Datum: the air cylinder's axis in its upper end face; x towards the frame's side plate, z up.

- Job: holds the cylinder that raises a wafer lift, and carries the end stops of its 50 mm stroke.
- Cylinder: 40 mm square, rod 12, four M5 screws from below on a 28 mm square, reaching z 10.
- Side plate: 12 mm thick, near face at x 23; three M5 × 25 screws at y 0, z 9, 64 and 119, each on a plain and a spring washer, 2.2 mm thick together.
- Stops: two bought bumpers, 8 across and 6 high, with M4 studs 6 long. The lower one's free face is at x −14, z 17.4, facing up; the upper one's at x 2, z 125.5, facing down.
- Moving parts: a 22 mm disc on the rod travels between z 29 and 88. The lift's lowest edge comes down to z 17.
- Load: 245 N of cylinder thrust against the upper stop.
- Clean room, 60 a year.

The thrust runs from the cylinder to the upper stop, so one C-shaped piece should close that path and spare the side plate. I mill it from a 6061 block, open side up.

The web is 11 mm thick and 40 deep. The load acts 17.5 mm from its middle. At a screw hole the bending stress is 245 × 17.5 / (35 × 11² / 6) = 6 MPa, so the stops hardly move. The web's inner face is at x 12, 1 mm clear of the rod's disc.

The foot is 17 mm thick, which gives the cylinder screws 10 mm of thread. The rod passes through a 16 mm hole. The lower bumper sits in a 9 mm recess, so only 0.4 mm of it stands above the foot to brake the lift. The upper lip is 10.5 mm thick and tapped through for the other bumper. The side plate's screws get nearly the full web as thread.

CAD program (FreeCAD, mm):

```python
"""Cylinder bracket, drawn from the machine's origin: the brief's datum lies at (-36, 179, 23), and the axes point the same way."""

import FreeCAD as App
import Part
from FreeCAD import Vector

UP = Vector(0, 0, 1)
DOWN = Vector(0, 0, -1)
LEFT = Vector(-1, 0, 0)
PITCH = {2: 0.4, 2.5: 0.45, 3: 0.5, 4: 0.7, 5: 0.8, 6: 1}
LIFT_TRAVEL = (-30, 20)
SIDE_PLATE = ((-13, -1), (146, 198), (26, 159))
BRACKET_Y, BRACKET_WEB, BRACKET_LIP, ROD_HOLE = (159, 199), -24, -38.5, 16
BRACKET_OUTLINE = [(-13, 23), (-13, 165), (BRACKET_LIP, 165), (BRACKET_LIP, 154.5), (BRACKET_WEB, 154.5), (BRACKET_WEB, 40), (-56, 40), (-56, 23)]
# screws: d, length, way, seats
BRACKET_SCREWS = (5, 25, LEFT, [(SIDE_PLATE[0][1], 179, z) for z in (32, 87, 142)])
CYLINDER_AT = (-36, 179)
CYLINDER_Z = (-73, 23)
ROD_END = 59.5
CYLINDER_SCREWS = (5, 100, UP, [(CYLINDER_AT[0] + i, CYLINDER_AT[1] + j, CYLINDER_Z[0] + 6) for i in (-14, 14) for j in (-14, 14)])
LIFT_ARM_Z = (91, 129)
HOOK_JAW = (70, 82)
BUMPER, BUMPER_STUD, BUMPER_SQUEEZE = (8, 6), (4, 6), (0.4, 0.5)  # across and high; thread and length; the braking way at the stroke's foot and top
BUMPER_SEATS = [(-50, CYLINDER_AT[1], HOOK_JAW[0] + LIFT_TRAVEL[0] + BUMPER_SQUEEZE[0] - BUMPER[1]),
                (-34, CYLINDER_AT[1], LIFT_ARM_Z[1] + LIFT_TRAVEL[1] - BUMPER_SQUEEZE[1] + BUMPER[1])]


def drill(starts, way, d, depth):
    return [Part.makeCylinder(d / 2, depth, Vector(*start), way) for start in starts]


def tap(d, length, way, seats, through=0):
    """Tapped holes: the thread runs 1.5 pitches past the screw's tip, and the drill 3 more."""
    holes = drill(seats, way, d, length + 1.5 * PITCH[d] + through)
    if not through:
        holes += drill(seats, way, d - PITCH[d], length + 4.5 * PITCH[d])
    return holes


def blind_thread(mouths, way, d, deep):
    return drill(mouths, way, d, deep) + drill(mouths, way, d - PITCH[d], deep + 2 * PITCH[d])


corners = [Vector(x, BRACKET_Y[0], z) for x, z in BRACKET_OUTLINE]
profile = Part.Face(Part.makePolygon(corners + corners[:1]))
bracket = profile.extrude(Vector(0, BRACKET_Y[1] - BRACKET_Y[0], 0))

low, high = BUMPER_SEATS
holes = drill([(*CYLINDER_AT, CYLINDER_Z[1])], UP, ROD_HOLE, ROD_END - CYLINDER_Z[1])
holes += drill([low], UP, BUMPER[0] + 1, BUMPER[1])
holes += blind_thread([low], DOWN, BUMPER_STUD[0], BUMPER_STUD[1] + 1.5)
holes += drill([high], UP, BUMPER_STUD[0], 2 * BUMPER_STUD[1])
holes += tap(*BRACKET_SCREWS, through=5)
holes += tap(*CYLINDER_SCREWS)

for hole in holes:
    bracket = bracket.cut(hole)

result = bracket.removeSplitter()
Part.show(result)
```
